- Carries one roller from which a rail robot hangs. The roller runs inboard of an upright plate, on one side only.
- Plate: 16 mm thick, 14 mm bore, in a boss 30 mm across. Its outer face is free for fastening.
- Distances from the plate's inner face: the roller begins at 31 mm and ends at 57.
- The roller turns on two 10 × 22 × 6 mm ball bearings, one flush with each end, with a spacer between their inner rings. The outer rings turn, so nothing may touch them.
- Load: 663 N upward at the roller's middle (a tenth more on slopes), at up to 300 rpm, and 660 N along the rail when the robot pushes into an end buffer.
- Damp, dusty air.
- 400 needed each year.

This is a cantilever. The two loads add up to 935 N, which is 935 × 44 = 41 N m at the plate. I turn it from 42CrMo4 bar, the roller's journal first.

A 28 mm collar bears on the plate's boss and a 14 mm spigot centres it. The spigot stops 0.5 mm short of the outer face, so an M8 screw and washer pull the collar home. To keep the collar from tipping they must hold 41 / 0.014 = 2.9 kN, which M8 does easily.

The collar runs to 28 mm, then steps down to 13 mm for the last 3 mm, so the shoulder meets only the bearing's inner ring. The 10 mm journal is the slimmest section: 935 × 13 / 98 = 124 MPa at its root. It is a sliding fit, because the inner rings stand still. It ends 0.3 mm short of the roller, so a washer under an M6 screw clamps rings and spacer instead of the axle's end. Blackening adds almost nothing to the fits.

The model, in FreeCAD:

```python
"""Load axle. From the side plate's inner face, with z toward the roller."""

import FreeCAD as App
import Part
from FreeCAD import Vector

Z = Vector(0, 0, 1)
PITCH = {3: 0.5, 4: 0.7, 5: 0.8, 6: 1, 8: 1.25}  # ISO metric coarse
BEARINGS = {625: (5, 16, 5), 6000: (10, 26, 8), 6004: (20, 42, 12), 6804: (20, 32, 7), 6900: (10, 22, 6)}
LEAD_IN = 0.5
SLIP = 0.04  # play of a pilot or sliding seat, off the shaft
EASY = 0.01  # play of the bearings' inner rings, which slide on a g6 journal
PLATE_Y, PLATE_T = 80, 16
ROLLER_W = 26
ROLLER_Y = 23
ROLLER_SPACER_D = 13
AXLE_SPIGOT = 14
AXLE_COLLAR = 28


def drilled(point, out, d, depth):
    """A hole that opens toward out."""
    return Part.makeCylinder(d / 2, depth, point, out * -1)


def tapped(point, out, m, depth):
    """A blind thread, the core hole three pitches deeper."""
    thread = drilled(point, out, m, depth)
    core = drilled(point, out, round(m - PITCH[m], 1), depth + 3 * PITCH[m])
    return thread.fuse(core)


def turned(steps):
    """Revolves steps (d, from z, to z) with chamfered ends."""
    points = [(d / 2, z) for d, *span in steps for z in span]
    (r0, z0), (r1, z1) = points[0], points[-1]
    first = [(r0 - LEAD_IN, z0), (r0, z0 + LEAD_IN)]
    last = [(r1, z1 - LEAD_IN), (r1 - LEAD_IN, z1)]
    outline = [(0, z0), *first, *points[1:-1], *last, (0, z1), (0, z0)]
    half = Part.Face(Part.makePolygon([Vector(r, 0, z) for r, z in outline]))
    return half.revolve(Vector(0, 0, 0), Z, 360)


AXLE_SEAT = PLATE_Y - ROLLER_Y - ROLLER_W  # from the side plate to the roller
AXLE_END = AXLE_SEAT + ROLLER_W - 0.3  # short of the roller, so that the washer clamps the inner rings

part = turned([
    (AXLE_SPIGOT - SLIP, LEAD_IN - PLATE_T, 0),
    (AXLE_COLLAR, 0, AXLE_SEAT - 3),
    (ROLLER_SPACER_D, AXLE_SEAT - 3, AXLE_SEAT),
    (BEARINGS[6900][0] - EASY, AXLE_SEAT, AXLE_END),
])
part = part.cut(tapped(Vector(0, 0, LEAD_IN - PLATE_T), Z * -1, 8, 16))
part = part.cut(tapped(Vector(0, 0, AXLE_END), Z, 6, 11))

result = part.removeSplitter()
Part.show(result)
```
